Please do the rear cover of a phone clamp. It closes in a sliding jaw and a spring, and holds the clamp to its support arm. Datum: lower edge y = 0, centreline x = 0, z forward.

The front plate, 98 x 96 mm, meets it at z = 4. The plate's 3.8 mm bosses end at z = 2.5, at x = ±41, y = 16 and 88, and at x = ±7.5, y = 9.2 and 17.8. All take 1.7 x 5 mm screws from behind. The arm's paddle has its rear face at z = 1.8, with 6.8 mm recesses round the last four bosses, and its 10 mm neck leaves through the lower edge. Tilting the phone puts about 1 N m through it.

The jaw's back is at z = 1.8, 56.2 mm wide. Its bar reaches just under y = 89.5 when shut and slides 20 mm up, past the upper edge. 100,000 a year.

The cover is a flat ABS tray with 1.6 mm walls, so its floor stays 0.2 mm clear of the jaw and closes the spring in. Its upper edge is cut away over 56.8 mm from y = 89.5, and the jaw's bar can travel out through the gap.

Eight posts, 6.4 mm across, rise to z = 2.5 and meet the plate's bosses. Screw heads sink 1.5 mm into the rear, so none of them stands out to scratch a table.

The weak place is the lower edge: the neck's notch interrupts the wall just where the arm's 1 N m arrives. I bridge it with a closed rim on the outside, 34 mm wide and 3 mm high, that runs round all four arm screws. It carries the bending past the notch without thickening the whole cover.

The part in CadQuery (millimetres):

```python
"""Clamp back."""

import math
import cadquery as cq

DRAFT = 0.6
CLEAR = 1.9
WELL = 3.6
PLATE_HALF = 49
PLATE_L = 96
PLATE_SEAM = 4
PLATE_WALL = 1.6
JAW_HALF = 28
JAW_FACE = 81
JAW_W = 8.5
TONGUE_END = 24
PADDLE_SCREWS, NECK_W, CLAMP_JOINT = [(s * 7.5, y) for y in (9.2, 17.8) for s in (-1, 1)], 10, 2.5
CLAMP_SCREWS = [*PADDLE_SCREWS, *((s * 41, y) for y in (16, 88) for s in (-1, 1))]
BRACE_HALF, BRACE_FROM, BRACE_TO, BRACE_H = 17, 1.2, 28, 3


def tan(degrees):
    return math.tan(math.radians(degrees))


def pegs(points, root, tip, d, draft=DRAFT):
    """Round bosses or holes, d across at their tips."""
    r = d / 2 + abs(tip - root) * tan(draft)
    return cq.Workplane("XY", origin=(0, 0, root)).pushPoints(points).circle(r).extrude(tip - root, taper=draft)


def rib(x0, x1, y0, y1, root, tip, r=0.0, draft=DRAFT, edge=0.0):
    """A rib, block or pocket with these sizes at its tip; r rounds its corners and edge its tip."""
    more = abs(tip - root) * tan(draft)
    outline = cq.Sketch().rect(abs(x1 - x0) + 2 * more, abs(y1 - y0) + 2 * more)
    if r:
        outline = outline.vertices().fillet(r + more).reset()
    solid = (
        cq.Workplane("XY", origin=((x0 + x1) / 2, (y0 + y1) / 2, root))
        .placeSketch(outline)
        .extrude(tip - root, taper=draft)
    )
    return solid.faces(">Z" if tip > root else "<Z").edges().fillet(edge) if edge else solid


def tray(less, z, edge=0.0):
    """The plate's outline, less this much all round, from the seam to the height z."""
    return rib(less - PLATE_HALF, PLATE_HALF - less, less, PLATE_L - less, PLATE_SEAM, z, 3 - less, 1.5, edge)


# a shallow tray with the jaw's notch and guides and the stalk's notch
room = tray(PLATE_WALL, PLATE_WALL)
for s in (-1, 1):
    room = room.cut(rib(s * (JAW_HALF + 0.4), s * (JAW_HALF + 1.9), TONGUE_END - 2, PLATE_L, 0, PLATE_SEAM))
half = (
    tray(0, 0, 0.8)
    .cut(room)
    .cut(rib(-JAW_HALF - 0.4, JAW_HALF + 0.4, JAW_FACE + JAW_W, PLATE_L + 2, PLATE_SEAM + 1, -0.1))
    .cut(rib(-NECK_W / 2 - 0.15, NECK_W / 2 + 0.15, -1, PLATE_WALL + 0.5, PLATE_SEAM + 1, PLATE_WALL))
)

# a rim round the stalk's screws bridges the notch for its neck
brace = rib(-BRACE_HALF, BRACE_HALF, BRACE_FROM, BRACE_TO, 0.5, -BRACE_H, 4, edge=0.5).cut(
    rib(2 - BRACE_HALF, BRACE_HALF - 2, BRACE_FROM + 2.4, BRACE_TO - 2, -BRACE_H - 1, 0, 2)
)

back = (
    half.union(brace)
    .union(pegs(CLAMP_SCREWS, 1, CLAMP_JOINT, 6.4))
    .cut(pegs(CLAMP_SCREWS, 0, 1.5, WELL))
    .cut(pegs(CLAMP_SCREWS, 0, PLATE_SEAM, CLEAR, 0))
)

result = back
```
